- Lays a fibre in line with the cleaver's clamps and shows the cleave length, 10 to 20 mm.
- Datum: deck top in the blade plane, level with the middle of the clamps' pads, which reach from y -4 to 4; x left, y rear, z up.
- Fibre: coating of 250 or 900 µm, or 2 x 3 mm cable on edge; all with their axis at z 3.31. Clamps at x 5 to 8 then press the glass down by 0.25.
- Deck: recess 15.5 wide and 0.5 deep, from x 8.95 to the body's edge at x 37.9. It has two M2 threads, at x 13.5, y 5.6 and at x 29.5, y -5.6.
- Flap: steel, x 18 to 39.4, on a 2 mm pin at y 5.7, z 5.45. Its barrel fills x 25.3 to 39.4. It must stay shut.
- A 5.7 mm screw head, 1.65 high, stands on the deck at x 20.5, y 8.9.
- A rubber grip pad, 4.5 x 4.45, lies beside the flap.
- Room: to x 65.
- Finger load: a few newtons at the free end.
- 3,000 a year.

Grooves, scale and hinge must agree, so all are milled in one set-up in 6061, and the hinge knuckles are reamed in line. It is tumbled and anodised black.

The block is 50 long, 15.4 wide and 3.85 thick. Coatings lie in 90° vees, each cut to the depth that brings its axis to z 3.31. Cable stands in a slot 2.1 wide, with its mouth bevelled to 3.0. From x 18 to the end the vees are 0.25 deeper, so a coated fibre can follow the clamps down without a sharp bend.

Two 4 x 3 magnets in front of the grooves hold the steel flap. Its pin is pressed into two knuckles. Two M2 screws from above, in notches 2.2 deep, hold the block in the recess. A relief underneath clears the neighbouring screw head.

Eleven marks, 0.12 deep, run along the front edge, longer at 10, 15 and 20. A shallow dish near the free end shows the finger its place.

The model, in FreeCAD:

```python
"""Holder.

Here x runs to the right, with the blade at x 5, and z starts at the bench, 25.5 under the deck top.
So the brief's x is 5 - x, its y is the same, and its z is z - 25.5.
"""

from math import sqrt

import FreeCAD as App
import Part
from FreeCAD import Vector

DECK = 25.5
PAD_T = 1.5
CLAMP_T = 1.5
BED = DECK + CLAMP_T + PAD_T  # the glass lies on the lower pads
GLASS = 0.125  # IEC 60793-2
HOVER = 0.25  # unclamped, the glass stands so far over the pads: its cleaved end clears the returning blade
FIBRE_Z = BED + HOVER + GLASS / 2
TIGHT = 0.02  # holes for pressed dowels are reamed so much under size
SCREW_HOLE = 2.4  # for M2
BLADE_X = 5
STOP = (-15.5, 8.9)
HOLDER_LEFT, HOLDER_RIGHT, HOLDER_W = -54, -4, 15.4
HOLDER_Z, HOLDER_TOP = DECK - 0.5, BED + HOVER + 0.1
VEES = [(-1, 0.9), (-2.5, 0.25)]  # y and diameter of the coating
CABLE_H, CHANNEL_Y, CHANNEL_W, CHANNEL_EDGE = 3, 1.6, 2.1, 0.45  # 2 x 3 drop cable on edge; a cord's hollow jacket is squeezed into the mouth
CHANNEL_Z = FIBRE_Z - CABLE_H / 2
KNUCKLE_R, KNUCKLES = 2, [(-39, -34.5), (-20.1, -15)]
PIN_Y, PIN_Z, PIN_D = HOLDER_W / 2 - KNUCKLE_R, HOLDER_TOP + KNUCKLE_R + 0.1, 2
FENCE, FENCE_H = (HOLDER_LEFT, 3.9, -42, HOLDER_W / 2), 0.4
DISH, DISH_H, POCKET_R = (-53, -6.8, -41, -3.4), 0.3, 0.8
GRIP = (-39.2, -4.1, -34.6, 0.4)
SMALL_MAGNET_D, SMALL_MAGNET_T, HOLDER_MAGNETS = 4, 3, [(-30.5, -5.2), (-18.5, -5.2)]
HOLDER_SCREWS, SCREW_NOTCH_W, SCREW_SEAT_Z = [(-24.5, -5.6), (-8.5, 5.6)], 4.2, HOLDER_TOP - 2.2
TICKS, TICK_H = [(BLADE_X - n, 1.5 if n % 5 else 2.8) for n in range(10, 21)], 0.12  # cleave length
FLAP_RIGHT = -13


def block(x0, y0, x1, y1, z0, z1):
    return Part.makeBox(x1 - x0, y1 - y0, z1 - z0, Vector(x0, y0, z0))


def uprights(shape):
    """The edges parallel to z."""
    edges = []
    for edge in shape.Edges:
        a, b = edge.Vertexes[0].Point, edge.Vertexes[-1].Point
        if abs(a.x - b.x) < 1e-6 and abs(a.y - b.y) < 1e-6:
            edges.append(edge)
    return edges


def discs(places, d, z0, z1):
    return [Part.makeCylinder(d / 2, z1 - z0, Vector(x, y, z0)) for x, y in places]


def prism(points, direction):
    return Part.Face(Part.makePolygon(points + points[:1])).extrude(direction)


def along_x(points, x0, x1, y=0):
    """A prism from x0 to x1 over a (y, z) outline."""
    return prism([Vector(x0, y + py, pz) for py, pz in points], Vector(x1 - x0, 0, 0))


def vees(top, axis=FIBRE_Z):
    """90 degree grooves that bring each coating's axis to one height, seen along x."""
    roots = [(y, axis - d / sqrt(2)) for y, d in VEES]
    return [[(y, z), (y + top - z, top), (y - top + z, top)] for y, z in roots]


def tick(x, top):
    """The vee of one mark of the scale, seen along y."""
    return [(x, top - TICK_H), (x + TICK_H, top), (x - TICK_H, top)]


HEAD_ROOM_D, HEAD_ROOM_H = 6.4, 2.4  # over the stop screw's head

holder = block(HOLDER_LEFT, -HOLDER_W / 2, HOLDER_RIGHT, HOLDER_W / 2, HOLDER_Z, HOLDER_TOP)
holder = holder.makeFillet(0.5, [e for e in uprights(holder) if e.CenterOfMass.x < HOLDER_LEFT + 0.01])
holder = holder.makeFillet(1.8, [e for e in uprights(holder) if e.CenterOfMass.x > HOLDER_RIGHT - 0.01])
fence = block(*FENCE, HOLDER_TOP, HOLDER_TOP + FENCE_H)
fence = fence.makeFillet(0.5, [
    e for e in uprights(fence)
    if e.CenterOfMass.x < HOLDER_LEFT + 0.01 and e.CenterOfMass.y > HOLDER_W / 2 - 0.01
])
holder = holder.fuse(fence)

for x0, x1 in KNUCKLES:
    sides = Part.makePolygon([
        Vector(x0, PIN_Y - KNUCKLE_R, PIN_Z),
        Vector(x0, PIN_Y - KNUCKLE_R, HOLDER_TOP),
        Vector(x0, PIN_Y + KNUCKLE_R, HOLDER_TOP),
        Vector(x0, PIN_Y + KNUCKLE_R, PIN_Z),
    ])
    crown = Part.Arc(
        Vector(x0, PIN_Y + KNUCKLE_R, PIN_Z),
        Vector(x0, PIN_Y, PIN_Z + KNUCKLE_R),
        Vector(x0, PIN_Y - KNUCKLE_R, PIN_Z),
    ).toShape()
    knuckle = Part.Face(Part.Wire(sides.Edges + [crown])).extrude(Vector(x1 - x0, 0, 0))
    holder = holder.fuse(knuckle)
holder = holder.removeSplitter()
pin = Part.makeCylinder(
    (PIN_D - TIGHT) / 2,
    KNUCKLES[1][1] - KNUCKLES[0][0],
    Vector(KNUCKLES[0][0], PIN_Y, PIN_Z),
    Vector(1, 0, 0),
)
holder = holder.cut(pin)

wall = [(CHANNEL_W / 2, CHANNEL_Z), (CHANNEL_W / 2, HOLDER_TOP - CHANNEL_EDGE), (CHANNEL_W / 2 + CHANNEL_EDGE, HOLDER_TOP)]
channel = wall + [(-y, z) for y, z in reversed(wall)]
holder = holder.cut(along_x(channel, HOLDER_LEFT, HOLDER_RIGHT, CHANNEL_Y))

for vee in vees(HOLDER_TOP):
    holder = holder.cut(along_x(vee, HOLDER_LEFT, HOLDER_RIGHT))
for vee in vees(HOLDER_TOP, FIBRE_Z - HOVER):  # deeper past the flap, so that the clamps bend the fibre gently
    holder = holder.cut(along_x(vee, FLAP_RIGHT, HOLDER_RIGHT))
    y, root = vee[0]
    depth = HOLDER_TOP - root
    cone = Part.makeCone(0, depth, depth, Vector(FLAP_RIGHT, y, root))
    holder = holder.cut(cone)

dish = block(*DISH, HOLDER_TOP - DISH_H, HOLDER_TOP)
dish = dish.makeFillet(POCKET_R, uprights(dish))
grip_seat = block(*GRIP[:3], CHANNEL_Y, CHANNEL_Z, HOLDER_TOP)
grip_seat = grip_seat.makeFillet(POCKET_R, uprights(grip_seat))
holder = holder.cut(dish).cut(grip_seat)

for x, length in TICKS:
    outline = [Vector(px, -HOLDER_W / 2, pz) for px, pz in tick(x, HOLDER_TOP)]
    holder = holder.cut(prism(outline, Vector(0, length, 0)))

for magnet in discs(HOLDER_MAGNETS, SMALL_MAGNET_D + 0.05, HOLDER_TOP - SMALL_MAGNET_T, HOLDER_TOP):
    holder = holder.cut(magnet)
for x, y in HOLDER_SCREWS:
    r = SCREW_NOTCH_W / 2
    inner = y - r if y > 0 else y + r
    sides = Part.makePolygon([
        Vector(x - r, y, SCREW_SEAT_Z),
        Vector(x - r, 2 * y, SCREW_SEAT_Z),  # open to the outside
        Vector(x + r, 2 * y, SCREW_SEAT_Z),
        Vector(x + r, y, SCREW_SEAT_Z),
    ])
    end = Part.Arc(
        Vector(x + r, y, SCREW_SEAT_Z),
        Vector(x, inner, SCREW_SEAT_Z),
        Vector(x - r, y, SCREW_SEAT_Z),
    ).toShape()
    notch = Part.Face(Part.Wire(sides.Edges + [end])).extrude(Vector(0, 0, HOLDER_TOP - SCREW_SEAT_Z))
    holder = holder.cut(notch)
for hole in discs(HOLDER_SCREWS, SCREW_HOLE, HOLDER_Z, HOLDER_TOP):
    holder = holder.cut(hole)
for room in discs([STOP], HEAD_ROOM_D, HOLDER_Z, HOLDER_Z + HEAD_ROOM_H):
    holder = holder.cut(room)

result = holder.removeSplitter()
Part.show(result)
```
